Inside a 33 mm underwater housing, the tail of a bulkhead connector lies on the axis between two circuit boards, and something must stop it from turning while its outside nut is tightened, yet let it slide along as the nut draws it onto its seal. The tail is 7 mm round with two vertical flats 5 mm apart, and reaches 5 mm forward of the boards' rear edges; the boards' inner faces lie 7.2 mm above and below the axis, and each has a hole for an M2 × 4 screw on its centreline, 2.5 mm from that edge, the upper board being 1 mm thick and the lower 1.6 mm. Two 12 mm motors run past with their centres 10.05 mm to either side; the space is dry, and 200 are needed a year.

The motors leave 2 × (10.05 − 6) = 8.1 mm between them, so the block is 7.4 mm wide. It is 14.4 mm high, which lets it double as the spacer between the boards, and 5 mm long to match the tail's reach.

A window of 5.1 × 7.4 mm goes right through. It leaves 0.05 mm beside each flat, enough to slide and too little to turn. Its corners are 1.6 mm radius, which a 3 mm cutter can make. They pass the tail's edges by only about 0.01 mm, so the first ones need a trial fit.

Beside the flats the wall is only 1.15 mm. That is why I mill it from 6061 instead of printing it in plastic: the small threads and thin cheeks both take the nut's torque. Above and below the window 3.5 mm remains, and one M2 hole is tapped through both. The screws reach 3.0 and 2.4 mm past the boards, so neither touches the tail.

CAD program (CadQuery, mm):

```python
"""Connector holder. y is up; z runs along the tail's axis, from 5 mm forward of the boards' rear edges back to them."""

import cadquery as cq

TAIL_D = 7
TAIL_AF = 5
RAIL_TOP = 7.2
WAY_R = 1.6
HOLDER_L, HOLDER_W, HOLDER_WINDOW = 5, 7.4, (TAIL_AF + 0.1, TAIL_D + 0.4)  # between the boards' ends: it keeps the connector from turning, and lets it slide


def holder_window():
    return cq.Sketch().rect(*HOLDER_WINDOW).vertices().fillet(WAY_R)


holder = (
    cq.Workplane("XY")
    .rect(HOLDER_W, 2 * RAIL_TOP)
    .extrude(HOLDER_L)
    .cut(cq.Workplane("XY").placeSketch(holder_window()).extrude(HOLDER_L))
    .cut(cq.Workplane("XZ", origin=(0, 0, HOLDER_L / 2)).circle(2 / 2).extrude(RAIL_TOP, both=True))  # M2
)

result = holder
```
